A gas spring holds up the hinged sheet-steel lid of a battery and pump box. This piece joins the spring's upper end to the lid. Inside, the lid's hinge-side wall meets its roof in a 38.1 mm radius. The spring's ball stud, with an M6 thread, must sit 49.3 mm in from that wall and 45.1 mm below the roof. The ball's centre stands 11 mm off this piece's face. The spring pushes with 267 N at full length and with about 360 N when the shut lid holds it 92 mm shorter, and its direction swings as the lid opens through 83 degrees. The lid's rim is 90 mm below the roof, and the piece must stay above it. One per box, 150 a year.

Thin lid sheet would flex under a point load of up to 360 N, so the force is led into both wall and roof. The bracket is a rib of 4.76 mm S235 plate, laser-cut to the lid's inside, with the same 38.1 mm radius in its corner. It is stitch-welded to wall and roof. With support on two sides it can take the push as its direction changes.

It runs 89 mm along the roof and 55 mm down the wall, ending 35 mm above the rim. The free edge slopes back to save material, with a 12 mm radius at its lower corner. A 6.5 mm hole takes the stud, which is held by a nut on the back. The ball's offset bends the rib with only 360 N x 13.4 mm = 4.8 Nm at most.

The model, in FreeCAD:

```python
"""Stay bracket. A rib in the lid's shoulder.

With the lid shut, z is up. The inside of the lid's wall is at y = 322.1 and the underside of its roof at z = 436.1; the ball stands off the face at x = 0.
"""

import FreeCAD as App
import Part
from FreeCAD import Vector

SHEET = 1.9
LUG_T = 4.76
BOX_Y = 324
BOX_TOP = 346
LID_TOP = 438
LID_R = 40
HINGE = Vector(665, BOX_Y + 2.8, BOX_TOP)
STAY_TOP = HINGE + Vector(0, -54, 45)

y, low, top = BOX_Y - SHEET, STAY_TOP.z - 10, LID_TOP - SHEET


def fillet_nearest(shape, point, radius):
    edge = min(shape.Edges, key=lambda e: e.CenterOfMass.distanceToPoint(point))
    return shape.makeFillet(radius, [edge])


outline = Part.makePolygon([
    Vector(0, y, low),
    Vector(0, y, top),
    Vector(0, STAY_TOP.y - 40, top),
    Vector(0, STAY_TOP.y - 12, low),
    Vector(0, y, low),
])
rib = Part.Face(outline).extrude(Vector(LUG_T, 0, 0))
hole = Part.makeCylinder(
    6.5 / 2, LUG_T + 2, Vector(-1, STAY_TOP.y, STAY_TOP.z), Vector(1, 0, 0)
)

result = rib.cut(hole)
result = fillet_nearest(result, Vector(LUG_T / 2, y, top), LID_R - SHEET)
result = fillet_nearest(result, Vector(LUG_T / 2, STAY_TOP.y - 12, low), 12)

Part.show(result)
```
